Under a mains desk lamp, the hollow of an iron weight holds 120 V terminals that must be shut in, so that no finger or loose wire can pass. The part that does this seats on the weight's flat rim, which is 160 mm across inside and 193 outside. Three M3 threads, 7 mm deep, lie in the rim at 88 mm radius, 120 degrees apart. A brass cover 198 mm across inside surrounds it. The lowest terminals are 14 mm above the rim's face. A 2 mm felt pad is glued underneath, with 7.5 mm holes at the screws, and the whole 5.1 kg lamp stands on it. We need 2,000 a year.

The plate lies under live terminals, so it should insulate and not feed a fire: flame-retardant ABS (V0) does both. It is a plain disc cut from 3 mm sheet, which needs no mould.

At 190 mm across it covers the rim's seat almost to the edge and stays about 4 mm clear of the brass cover. The lamp's weight passes straight from the iron rim through the plate to the felt, so the plate hardly bends.

The three 3.4 mm holes are countersunk to 7 mm from below. An M3 countersunk head, 6.7 mm across, then sits just under the surface and can't scratch the desk. About 1.2 mm of full-size hole remains above the countersink. The felt's holes leave the screws in reach for service.

The model, in FreeCAD:

```python
"""Base plate."""

import math

import FreeCAD as App
import Part
from FreeCAD import Vector

FELT_D = 190
PLATE_T = 3
PLATE_SCREW_R = 88
PLATE_HOLE = 3.4
PLATE_SINK = 7

plate = Part.makeCylinder(FELT_D / 2, PLATE_T)

# The screws go in from below
for angle in (30, 150, 270):
    a = math.radians(angle)
    pos = Vector(PLATE_SCREW_R * math.cos(a), PLATE_SCREW_R * math.sin(a), 0)
    hole = Part.makeCylinder(PLATE_HOLE / 2, PLATE_T, pos)
    sink = Part.makeCone(PLATE_SINK / 2, 0, PLATE_SINK / 2, pos)
    plate = plate.cut(hole.fuse(sink))

result = plate
Part.show(result)
```
